Fourteen thin magnets spin around a drone motor's stator at up to 20,000 rpm, and this ring has to hold them and carry their flux from pole to pole; mass counts, because the craft lifts four of them. The magnets are 14 mm tall and bond at a radius of 17.48 mm, each half pole sending about 0.93 T through a width of 3.2 mm, and an aluminium cap with a 34.96 mm spigot closes the top, its shoulder 15.5 mm above the magnets' lower ends. Used outdoors in dry weather, 12,000 a year.

Flux sets the wall. Half a pole brings 0.93 T x 3.2 mm x 14 mm, and the ring has 1.5 mm x 15.5 mm to carry it, which makes about 1.8 T. That is near the knee for mild steel. A 1 mm wall would need 2.7 T and lose flux into the air, while a thicker one adds mass that the craft must lift. Aluminium or austenitic stainless wouldn't carry the flux at all.

S235 is cheap and sold as tube, so little is cut away. Outside and bore are turned in one chucking and stay concentric, which helps both the air gap and the balance. The 35 mm bore leaves 0.02 mm a side for adhesive.

Spinning is no problem: the ring's own mass and the magnets together make about 15 MPa of hoop stress at 20,000 rpm. The bore's upper edge is broken by 0.15 mm where it meets the cap's corner. Mild steel rusts, so the ring is coated black outside and at its lower end. The bore and the upper end are masked: 0.02 mm of paint in the bore would fill the adhesive's gap and keep the cap's spigot out. Adhesive wiped over the whole bore keeps rust off the strips between the magnets.

The model, in CadQuery:

```python
"""Rotor ring. z = 0 is the motor's mounting face; the magnets' lower ends are at STATOR_Z."""

import cadquery as cq

STATOR_Z = 6
BELL_D, RING_H = 38, 15.5
RING_T = 1.5  # returns the flux of the 0.8 mm magnets
RING_BORE = BELL_D - 2 * RING_T
EDGE = 0.15

ring = (
    cq.Workplane("XY")
    .workplane(offset=STATOR_Z)
    .circle(BELL_D / 2)
    .circle(RING_BORE / 2)
    .extrude(RING_H)
    .faces(">Z")
    .edges(cq.selectors.RadiusNthSelector(0))
    .chamfer(EDGE)
)

result = ring
```
